Four spring contacts stand on a 73 mm square, and a meter's four upright blades enter them together, by hand and half blind. Each contact needs something that steers its blade endways; the same piece should be the nut for the contact's M5 screw, which clamps with 2.2 kN.

Take the screw's axis and the contact's inside floor as datum. The contact is a copper U, open at both ends, 20 long, with legs 10.2 apart inside and its top 24.8 above the floor. The blade is 19 wide, centred on the axis. The screw comes up from below and ends 3.6 above the floor. A spring lies on the nut, with a window 7 wide round the screw. Both hands are busy at assembly, so the nut mustn't spin. 400,000 a year.

One bent strip does both jobs. Its foot lies in the contact, 8.7 wide between legs 10.2 apart, so it can't spin as the screw is tightened. Its arm rises past one open end.

The arm's inner face is 10.5 from the axis: 1 mm off the blade's edge and 0.5 clear of the copper. The top 3.5 mm leans out 15 degrees and stands just above the contact, so it meets a stray blade first. One arm is enough. With each guide set on the side facing the middle of the square, the four centre the meter up and down.

It is DC01 sheet, 1.5 thick, from a progressive die. A drawn collar brings the M5 thread to 3 mm and fits the spring's window. Case-hardening strengthens that short thread and keeps the arm from wearing; zinc plating follows, then within four hours a long bake at about 200 °C, or hydrogen from the bath could crack the hard thread under its steady load.

CAD program (OpenSCAD, mm):

```openscad
// Blade guide. Its foot is the nut of the contact's M5 screw.

$fn = 96;
eps = 0.01;

T = 1.5;  // sheet
R = 1.5;  // inside bend radius
SCREW_D = 5;  // M5 in extruded collars, DIN 7952
COLLAR_H = 1.5;
GUIDE_W = 8.7;
GUIDE_HEEL = 9;
GUIDE_RUN = [[2 * GUIDE_HEEL, 90, R], [18.5, -15, R], [3.5, 0, 0]];

// Points along one side of a bent strip, from point at in direction way;
// side: height above the underside.
function strip_side(run, t, side, at, way = 0, i = 0) =
    i == len(run) ? [at] :
    let (
        straight = run[i][0],
        angle = run[i][1],
        r = run[i][2] + (angle > 0 ? t - side : side),
        turn = sign(angle),
        bend = at + straight * [cos(way), sin(way)],
        centre = bend + turn * r * [-sin(way), cos(way)],
        n = ceil($fn * abs(angle) / 360),
        end = angle == 0 ? bend
            : centre + turn * r * [sin(way + angle), -cos(way + angle)]
    )
    concat(
        straight > 0 ? [at] : [],
        angle == 0 ? [] : [
            for (k = [0 : n - 1])
                let (a = way + angle * k / n)
                centre + turn * r * [sin(a), -cos(a)]
        ],
        strip_side(run, t, side, end, way + angle, i + 1)
    );

// Section of a bent strip whose underside leaves (start, 0) along x;
// run: [straight, angle, inside radius].
module strip(run, t, start = 0) {
    under = strip_side(run, t, 0, [start, 0]);
    upper = strip_side(run, t, t, [start, t]);
    polygon(concat(under, [for (i = [len(upper) - 1 : -1 : 0]) upper[i]]));
}

// Extruded hole in the sheet whose top face is at z = t.
module collar(d, h, t = T) {
    difference() {
        union() {
            children();
            translate([0, 0, t - eps])
                cylinder(d = d + t, h = h + eps);
        }
        translate([0, 0, -eps])
            cylinder(d = d, h = h + t + 2 * eps);
    }
}

module guide() {
    collar(SCREW_D, COLLAR_H)
        rotate([90, 0, 90])
            linear_extrude(GUIDE_W, center = true)
                strip(GUIDE_RUN, T, -GUIDE_HEEL);
}

guide();
```
